A robot's hull is a folded aluminium floor, open at both sides. This part edges one side and carries a removable side plate, on which four wheels are mounted. From the axles' midpoint and the ground, the floor's outside runs from x −437 to 485 and z 120 to 393.9 mm, with 30 mm bevels at its lower corners; the part is welded to it and to a frame on top.

The side's finished drive, 860 mm long and 228 mm high, must pass through from outside. The plate must return to the same place within a few tenths of a millimetre and seal against rain. Wheel loads reach it as 2.1 kN upward and 300 N m of tilting. The firm needs 240 a year.

The drive's height sets the rim. A 20 mm rim leaves an opening 882 × 234 mm, which the 228 mm drive clears by 6 mm in all; a 25 mm rim would leave 224 mm and stop it.

The part is a flat ring, laser-cut from 6.35 mm 5052-H32, which welds well to the floor. Its outline follows the floor's bevels.

Twenty-two tapped M6 holes hold the plate and press it on its sealant, with a pitch of 105 mm along top and bottom. These rows lie 252 mm apart, so 300 N m pulls 1.2 kN on a row of nine screws, about 130 N each. The thickness gives one diameter of thread.

Two reamed 6 mm holes at the far ends take dowels, which bring the plate back to its place. All holes are made after welding, through one jig, since the heat moves the rim.

CAD program (OpenSCAD, mm):

```openscad
/*
Side frame. Welded to the floor; a side's whole drive, built on its side plate, goes in through it.

x runs along the hull from the axles' midpoint, y up from the ground (the brief's z), and z through the thickness.
*/

$fn = 96;
eps = 0.01;

HULL_FRONT = 485;
HULL_REAR = -437;
DECK_Z = 410;
DECK_T = 6.35;
BELLY_Z = 120;
BELLY_CHAMFER = 30;
WALL_T = 6.35;
FLOOR_T = 3.04;
FRAME_T = 6.35;
MEMBER_T = 3.42;
HULL_L = HULL_FRONT - HULL_REAR;
FRAME_Z = DECK_Z - DECK_T - MEMBER_T;
WALL_TOP = FRAME_Z - FRAME_T;
FLOOR_BEND = 4;
FLOOR_SECTION = [
    [HULL_REAR, WALL_TOP],
    [HULL_REAR, BELLY_Z + BELLY_CHAMFER],
    [HULL_REAR + BELLY_CHAMFER, BELLY_Z],
    [HULL_FRONT - BELLY_CHAMFER, BELLY_Z],
    [HULL_FRONT, BELLY_Z + BELLY_CHAMFER],
    [HULL_FRONT, WALL_TOP]
];
SIDE_RIM = 20;
WINDOW_R = 8;
SIDE_SCREW_D = 6;
SIDE_SCREW_IN = 11;
SIDE_SCREWS_ALONG = 9;
SIDE_SCREW_ZS = [195, 290];
SIDE_DOWELS = [[HULL_REAR + SIDE_SCREW_IN, 340], [HULL_FRONT - SIDE_SCREW_IN, 340]];
SIDE_DOWEL_D = 6;
side_step = (HULL_L - 2 * (BELLY_CHAMFER + SIDE_SCREW_IN)) / (SIDE_SCREWS_ALONG - 1);
SIDE_SCREWS = [
    for (z = [BELLY_Z + SIDE_SCREW_IN, WALL_TOP - SIDE_SCREW_IN], k = [0 : SIDE_SCREWS_ALONG - 1])
        [HULL_REAR + BELLY_CHAMFER + SIDE_SCREW_IN + k * side_step, z],
    for (x = [HULL_REAR + SIDE_SCREW_IN, HULL_FRONT - SIDE_SCREW_IN], z = SIDE_SCREW_ZS)
        [x, z]
];


// The floor's section, drawn in by inset, with its corners rounded.
module rounded_section(r, inset = 0) {
    offset(r = r) offset(delta = -inset - r) polygon(FLOOR_SECTION);
}

// Rounded where the floor bends, square at the top.
module side_blank() {
    r = FLOOR_BEND + FLOOR_T;
    hull() {
        rounded_section(r);
        translate([HULL_REAR, WALL_TOP - r]) square([HULL_L, r]);
    }
}

module side_frame_blank() {
    difference() {
        side_blank();
        rounded_section(WINDOW_R, SIDE_RIM);
    }
}

module holes(points, d) {
    for (p = points)
        translate([p[0], p[1], -eps]) cylinder(d = d, h = WALL_T + 2 * eps);
}

difference() {
    linear_extrude(WALL_T) side_frame_blank();
    holes(SIDE_SCREWS, SIDE_SCREW_D);
    holes(SIDE_DOWELS, SIDE_DOWEL_D);
}
```
